Job: push a rising squeegee arm back to the centre line of a cleaning robot, so that it can't foul the tyres when lifted.

The arm is painted steel, with its two upper edges at y ±33.5 when centred. It rests at height 260 above the floor and ends its lift at about 306. At full swing its outer edge is at y 132. It should slide inward by itself as it rises, wet or dry, thousands of times, without stripping its paint.

Your part mounts on the front of a 6 mm steel crosspiece with tapped M5 holes at y ±65, height 319, and y ±130, height 292. That steel ends 5 mm above a line that is flat at 309 and falls at 24° from y ±33.5. A motor above comes down to 345. The push is 300 N at most. 200 a year.

The arm slides inward only if the slope is steeper than the friction angle. Acetal on painted steel has a friction of about 0.2, which is 11°, so a 24° flank moves it with margin. Acetal also takes up little water and is soft enough to spare the paint.

The flanks start at y ±33.5, the width of the centred arm, and run out to ±155. That is 23 mm past the arm's edge at full swing, so it can't slip by outside. At that edge the flank is at height 265, only 5 mm above the resting arm. A bump taken at full swing therefore already nudges the arm inward. I accept that.

The arm ends its lift 3 mm below the flat, so it can stop up to 7 mm off centre. That is about 1° of swing and takes less than 1 mm of the blades' room at the tyres, so I accept that too.

The profile is cut by laser from 10 mm sheet, and four 5.5 mm holes clear the M5 screws. The working edge stands 5 mm below the steel behind it, which leaves that much to wear.

The model, in build123d:

```python
"""Centring vee."""

import math
from build123d import *

X, Y, Z = Vector(1, 0, 0), Vector(0, 1, 0), Vector(0, 0, 1)
SIDES = (-1, 1)  # left, right
LOW = (Align.CENTER, Align.CENTER, Align.MIN)
CUT = Mode.SUBTRACT
CLEAR = {3: 3.4, 4: 4.5, 5: 5.5, 6: 6.6, 8: 9, 10: 11, 12: 13}  # ISO 273 clearance holes
LUG_T = 6
SWIVEL_W = 40
ARM_Y = SWIVEL_W / 2 + LUG_T + 1.5
CENTRING_X = 93
CENTRING_Z = 265
CENTRING_H = 40
VEE_TOP = 309
VEE_SLOPE = 24
VEE_Y = 155
VEE_T = 10
VEE_SCREWS = ((65, 319), (130, 292))


def at(point, way=Z, along=None):
    """A place whose z points along way."""
    way = Vector(way)
    return Location(Plane(point, x_dir=along or (Y if abs(way.normalized().X) > 0.9 else X - way * (way.X / way.length ** 2)), z_dir=way))


def lifted(seats, by):
    return [seat * Pos(0, 0, by) for seat in seats]


VEE_SEATS = [at((CENTRING_X - VEE_T, s * y, z), -X) for s in SIDES for y, z in VEE_SCREWS]


def outline(corners, plane=Plane.XY):
    """A sketch through corners (u, v) or (u, v, radius)."""
    ends = []
    for before, corner, after in zip([corners[-1], *corners], corners, [*corners[1:], corners[0]]):
        p = Vector(*corner[:2])
        if len(corner) == 2:
            ends.append([p])
            continue
        a, b = ((Vector(*q[:2]) - p).normalized() for q in (before, after))
        half = math.radians(a.get_angle(b)) / 2
        leg = corner[2] / math.tan(half)
        ends.append([p + a * leg, p + (a + b).normalized() * corner[2] * (1 / math.sin(half) - 1), p + b * leg])
    with BuildSketch(plane) as sketch:
        with BuildLine():
            for here, there in zip(ends, [*ends[1:], ends[0]]):
                if len(here) == 3:
                    ThreePointArc(*here)
                if (there[0] - here[-1]).length > 1e-6:
                    Line(here[-1], there[0])
        make_face()
    return sketch.sketch


def plate(corners, t, plane=Plane.XY, mode=Mode.ADD):
    extrude(outline(corners, plane), amount=t, dir=plane.z_dir, mode=mode)


def pierce(seats, d, depth):
    """Holes that go depth into the work under each seat."""
    with Locations(*lifted(seats, -depth)):
        Cylinder(d / 2, depth + 0.5, align=LOW, mode=CUT)


def mirrored(half):
    return [*half, *[(-y, z, *r) for y, z, *r in half[::-1]]]


apex = ARM_Y + LUG_T
tip = VEE_TOP - (VEE_Y - apex) * math.tan(math.radians(VEE_SLOPE))
with BuildPart() as vee:
    plate(mirrored([(apex, VEE_TOP, 3), (VEE_Y, tip, 3), (VEE_Y, CENTRING_Z + CENTRING_H, 8), (60, VEE_TOP + 30, 30)]), VEE_T, Plane.YZ.offset(CENTRING_X - VEE_T))
    pierce(VEE_SEATS, CLEAR[5], VEE_T)

result = vee.part
```
